This beam carries one guide rail of a robot's floor track over a length of 2,400 mm, and 180 are needed a year. Feet are welded under it at its middle and 1,150 mm to each side, and a flat bar on top, milled after welding, takes the rail with M8 screws every 80 mm along the centre line, the first 40 mm from the end. A carriage puts up to 5 kN midway between two feet, where the beam may sag by 0.05 mm at most; at most 170 mm of height is free from foot to flat bar, and the whole track has to stay light enough for a hall crane.

Stiffness for its weight decides this part, so I take a stock hollow section, 200 wide and 150 high with a 10 mm wall. Its second moment of area is about 22 x 10⁶ mm⁴. Over 1,150 mm, 5 kN gives F L³/48EI = 0.034 mm of sag. With a 5 mm wall the tube alone would give about 0.06 mm and miss the limit.

The section is sawn to 2,400 mm from S235, which welds easily to the feet and the flat bar. No face of the tube itself is machined: its bow and hollow are taken up by the stock on the welded pieces. Thirty M8 holes go through the top wall at 80 mm pitch. They are tapped together with the flat bar, so the threads run on from one into the other.

The part in FreeCAD (millimetres):

```python
"""Plain beam."""

import FreeCAD as App
import Part
from FreeCAD import Vector

BEAM = 200
BEAM_HEIGHT = 150
BEAM_WALL = 10
BEAM_LENGTH = 2400
RAIL_PITCH = 80
RAIL_TAP = 8
BEAM_RAIL_TAPS = [(RAIL_PITCH * (k - 14.5), 0) for k in range(30)]


def rounded_bar(length, width, height, radius):
    """A bar along X, about its middle, with its long edges rounded."""
    bar = Part.makeBox(length, width, height, Vector(-length / 2, -width / 2, -height / 2))
    long_edges = [e for e in bar.Edges if e.BoundBox.XLength > length / 2]
    return bar.makeFillet(radius, long_edges)


def tube_piece(side, wall, length, height=None):
    """A length of hollow section along X, about its middle; it is square unless it has a height."""
    height = height or side
    outside = rounded_bar(length, side, height, 2 * wall)
    # the bore runs out past both ends
    inside = rounded_bar(length + 2 * wall, side - 2 * wall, height - 2 * wall, wall)
    return outside.cut(inside)


beam = tube_piece(BEAM, BEAM_WALL, BEAM_LENGTH, BEAM_HEIGHT)

# holes through the top wall, with 1 mm to spare on both sides
holes = [Part.makeCylinder(RAIL_TAP / 2, BEAM_WALL + 2, Vector(x, y, BEAM_HEIGHT / 2 - BEAM_WALL - 1))
         for x, y in BEAM_RAIL_TAPS]
beam = beam.cut(Part.makeCompound(holes))

result = beam
Part.show(result)
```
